A small junction box on the back of a solar panel holds soldered terminals and a diode. Once wired, it is closed for good, and this part closes it.

- The box's rim is 48 mm square outside with 4 mm corners. The opening is 44 mm square with 2 mm corners, and narrows by 1 degree a side going down.
- Everything inside ends at least 3 mm below the rim.
- The panel's frame leaves 3 mm above the rim.
- It must locate itself while being fixed, keep out rain, and withstand sun and a diode's heat. It must not feed a flame.
- 30,000 a year.

The lid never has to open again, so it is bonded and needs no screws or clips. I mould it in flame-retardant polycarbonate, the V0 grade, black and UV-stabilised because plain polycarbonate turns brittle in the sun, in a plain two-plate tool parted at the underside and fed at the rim.

The plate matches the box's 48 mm outline and is 2 mm thick, which leaves 1 mm under the frame's rear plane. Its edge has 3 degrees of draft.

A lip under the plate centres it while the adhesive sets. The lip is 43.7 mm square outside, so it has 0.15 mm a side at the mouth of the opening. It is 1.5 mm deep and stays 1.5 mm above the contents. At 1.2 mm it is thinner than the plate, and a 0.6 mm fillet strengthens its inner root. The flat rim outside the lip, about 2 mm wide, takes the adhesive.

The model, in CadQuery:

```python
"""Box lid."""

import cadquery as cq

BOX = (48, 48, 14.5)
BOX_WALL = 2
BOX_R = 4
LIP_WALL = 1.2
LIP_HEIGHT = 1.5

length, width, _ = BOX
lip_length = length - 2 * BOX_WALL - 0.3
lip_width = width - 2 * BOX_WALL - 0.3
lip_r = BOX_R - BOX_WALL
inner_length = lip_length - 2 * LIP_WALL
inner_width = lip_width - 2 * LIP_WALL


def rounded_rect(x, y, r):
    return cq.Sketch().rect(x, y).vertices().fillet(r).reset()


# locating lip
lip = (
    cq.Workplane("XY")
    .placeSketch(rounded_rect(lip_length, lip_width, lip_r))
    .extrude(-LIP_HEIGHT)
    .cut(
        cq.Workplane("XY")
        .placeSketch(rounded_rect(inner_length, inner_width, lip_r - LIP_WALL))
        .extrude(-LIP_HEIGHT)
    )
)

lid = (
    cq.Workplane("XY")
    .placeSketch(rounded_rect(length, width, BOX_R))
    .extrude(BOX_WALL, taper=3)
    .union(lip)
)

# inside corner between the lip and the underside of the lid
lid = lid.edges(
    cq.selectors.BoxSelector(
        (-inner_length / 2 - 0.1, -inner_width / 2 - 0.1, -0.1),
        (inner_length / 2 + 0.1, inner_width / 2 + 0.1, 0.1),
    )
).fillet(0.6)

result = lid
```
